Make the left half of a pushing robot's plow, sloping at 42°, whose front edge must be adjustable to 0.5 mm above an indoor ring's floor. Lengths run up the slope from that edge and widths from the robot's middle: a rib supports it at 40 to 50 mm out, from 37 to 114 mm up; a cleat behind it takes a 4.8 mm screw at 149 mm up and 60 out, and a 3.5 mm one at 141 up and 91 out; a shield stops it at 165 mm. A deck finger crosses it from 95 mm outward, between 102 and 130 mm up, and a sensor bracket hangs underneath from screws at 64 up, 92 and 106 out. A thin facing covers it, 0.5 kg may rest on it, and it takes a 60 N horizontal knock; one a year.

The front edge has to be thin, yet the plate must take a knock. I use 10 mm plywood, 164 mm long and 130.8 mm wide, and bevel the tip from underneath at 30° down to a 0.5 mm land. On the 42° slope the bevel then rises from the floor at 12°, so only the tip comes near the ring.

Both screw holes are slots that let the plate slide 1 mm either way. That moves the tip up or down by 0.7 mm, enough to set it on a shim. The smaller screw's slot is countersunk, so its head lies below the facing.

A notch from 98 to 132 mm up clears the deck finger even when the plate is slid to either end. Of the 60 N, 40 N presses the plate onto its supports and 45 N pushes it up the slope, where the shield stops it. The bracket's pilot holes are 7.5 mm deep and stay blind. Slots are routed from the face, the bevel from below.

The part in build123d (millimetres):

```python
"""Left plate."""

import math
from build123d import *

PLY = 10
ROUTER_D = 4
INNER_R = ROUTER_D / 2 + 0.2  # inside corners keep the cutter's radius
PILOT_D = 2.1
DECK_HALF = 131
SHELF_IN = 95
PLATE_L = 164
SEAM = 0.4
TIP_SET = 1  # each plate slides so far either way on slots, to set its tip on a shim
TIP_LAND = 0.5
TIP_BEVEL = 30  # underneath
NOTCH_FROM, NOTCH_TO = 98, 132
NOTCH_IN = SHELF_IN - 0.5
NOTCH_CORNERS = [(NOTCH_FROM, NOTCH_IN), (NOTCH_TO, NOTCH_IN)]
DOME_SCREW = (149, 60)
DOME_CLEAR = 5
SUNK_SCREW = (141, 91)
SUNK_D = 3.5
SUNK_CLEAR = 4
SUNK_MOUTH = 2 * SUNK_D
TAPPING_L = 9.5
SENSOR_Y = 99
BRACKET_TAB_T = 3
BRACKET_SCREW_S = 64
BRACKET_SCREW_PITCH = 14
BRACKET_PILOT_DEPTH = TAPPING_L - BRACKET_TAB_T + 1


def row(pitch, count):
    return [(k - (count - 1) / 2) * pitch for k in range(count)]


def seat(at, way):
    """The place of a screw or a hole whose head looks that way."""
    return Location(Plane(origin=at, z_dir=way))


BRACKET_SCREWS = [(BRACKET_SCREW_S, SENSOR_Y + y) for y in row(BRACKET_SCREW_PITCH, 2)]  # on the right plate


def plate_outline(inset=0):
    """The right wedge plate, or its facing, with the notch for the deck finger."""
    inner, outer = SEAM / 2, DECK_HALF - inset
    return [(inset, inner), (PLATE_L, inner), (PLATE_L, outer), (NOTCH_TO, outer), (NOTCH_TO, NOTCH_IN), (NOTCH_FROM, NOTCH_IN), (NOTCH_FROM, outer), (inset, outer)]


def corners_at(sketch, points):
    return [v for v in sketch.vertices() if any(math.dist((v.X, v.Y), p) < 0.01 for p in points)]


def make_right_plate():
    bevel = PLY - TIP_LAND
    with BuildPart() as plate:
        with BuildSketch() as plan:
            Polygon(*plate_outline(), align=None)
            fillet(corners_at(plan, NOTCH_CORNERS), INNER_R)
            with Locations(DOME_SCREW):
                SlotCenterToCenter(2 * TIP_SET, DOME_CLEAR, mode=Mode.SUBTRACT)
            with Locations(SUNK_SCREW):
                SlotCenterToCenter(2 * TIP_SET, SUNK_CLEAR, mode=Mode.SUBTRACT)
        extrude(amount=PLY)
        with BuildSketch(Plane.XZ):
            Polygon((0, 0), (bevel / math.tan(math.radians(TIP_BEVEL)), 0), (0, bevel), align=None)
        extrude(amount=-DECK_HALF, mode=Mode.SUBTRACT)
        mouth = [edge for edge in plate.edges().group_by(Axis.Z)[-1] if math.dist((edge.center().X, edge.center().Y), SUNK_SCREW) < SUNK_CLEAR]
        chamfer(mouth, (SUNK_MOUTH - SUNK_CLEAR) / 2)
        with Locations(*[seat((x, y, 0), (0, 0, -1)) for x, y in BRACKET_SCREWS]):
            Hole(PILOT_D / 2, BRACKET_PILOT_DEPTH)
    return plate.part


with BuildPart() as plate:
    add(make_right_plate())
    mirror(about=Plane.XZ, mode=Mode.REPLACE)

result = plate.part
```
